The dock of a robot vacuum has its 230 V circuit boards on the floor and a motor that blows warm exhaust above them. Design the barrier between. The datum is the plan's centre on the floor, y to the rear.

- Everything live stays below height 46.5. Ledges on the side and rear walls and the roof of a dust channel offer support at that height. The channel lies against the recess, and a 1 mm radius fills the corner between its roof and the recess's wall, from about x -53 to 31.
- The housing's inside there is 206.3 x 150.3 with R56 corners. At the front, a recess cuts in to y -56 between x -66.8 and 66.8. From there its walls run out to x ±110.5 at y -83.
- The motor's housing passes through at (4, 17). It is 73.4 across up to height 48.5 and 76.8 above, and is screwed down afterwards.
- A round boss, 37.7 across, passes through at (-73, -5).
- Low-voltage leads come up at (62, -53) and (-100, 22), each pair up to 3.5 mm wide.
- Flame-retardant; 60,000 a year.

A flat plate does the job: 2 mm of flame-retardant ABS, from height 46.5 to 48.5. Sheet could be cut to this outline, but at 60,000 a year moulding wastes less material and gives the shape in one step.

The plate follows the housing's inside with about 0.3 mm of gap, so neither a finger nor a steady stream of exhaust gets past the edge. Its front edge follows the recess. A square lower corner on that edge would land on the radius over the dust channel, which would hold it about 0.3 mm too high. So the corner has a 1 mm chamfer from x -60 to 40, which clears the radius even if the cover is pushed against the recess's wall.

It needs no screws. The hole for the motor's housing is 74 mm across. The housing's lower part passes through it, and the wider part above traps the rim by 1.4 mm. Once the motor is screwed down, the cover can't be taken out without taking the motor out. But only its own stiffness holds its outer edge down. Beside the motor 62 mm stands free; for a strip 100 mm wide, with ABS at 2300 MPa, 3 x 2300 x 66.7 x 10 / 62³ gives about 20 N to bend the edge up by 10 mm. So the cover doesn't protect anyone who has unscrewed the dock's top: the mains plug must be pulled first.

The boss gets a 38.4 mm hole. Two notches 5 mm wide in the edge let the low-voltage leads up. They are open at the edge, so the leads can be laid in with their plugs already on.

The part in CadQuery (millimetres):

```python
"""Mains cover."""

import math
import cadquery as cq

WALL = 2

DOCK_W = 214
DOCK_D = 158
DOCK_R = 60
DOCK_WALL = 3
RECESS_Y = -59
RECESS_W = 132
CHANNEL_TOP = 44.5
RISER = (-73, -5)
RISER_D = 32
BLOWER = (4, 17)
MAINS_DECK = CHANNEL_TOP + WALL
LEAD_NOTCHES = {"supply": (62, -53), "control": (-100, 22)}  # in the cover's edge


def make_mains_cover():  # keeps the exhaust and fingers off the supply and the relay; the motor housing holds it down
    back, half = RECESS_Y + DOCK_WALL + 0.3, RECESS_W / 2 + 1
    inset = 4.1
    cover = (
        cq.Workplane("XY", origin=(0, 0, MAINS_DECK))
        .rect(DOCK_W - 2 * inset, DOCK_D - 2 * inset)
        .extrude(WALL)
        .edges("|Z")
        .fillet(DOCK_R - inset)
    )
    hollow = (
        cq.Workplane("XY", origin=(0, 0, MAINS_DECK))
        .polyline([(-half, back), (-half - 44, back - 27), (half + 44, back - 27), (half, back)])
        .close()
        .extrude(WALL)
    )
    cover = cover.cut(hollow)

    for centre, d in ((BLOWER, 74), (RISER, RISER_D + 6.4)):
        opening = cq.Workplane("XY", origin=(0, 0, MAINS_DECK)).pushPoints([centre]).circle(d / 2).extrude(WALL)
        cover = cover.cut(opening)

    for x, y in LEAD_NOTCHES.values():
        notch = (
            cq.Workplane("XY", origin=(0, 0, MAINS_DECK))
            .pushPoints([(1.05 * x, 1.05 * y)])
            .slot2D(0.1 * math.hypot(x, y) + 5, 5, math.degrees(math.atan2(y, x)))
            .extrude(WALL)
        )
        cover = cover.cut(notch)

    chamfer = (
        cq.Workplane("YZ", origin=(-60, 0, 0))
        .polyline([(back - 1, MAINS_DECK - 1), (back + 2, MAINS_DECK - 1), (back - 1, MAINS_DECK + 2)])
        .close()
        .extrude(100)
    )
    return cover.cut(chamfer)  # 1 mm chamfer, clear of the radius over the dust channel


result = make_mains_cover()
```
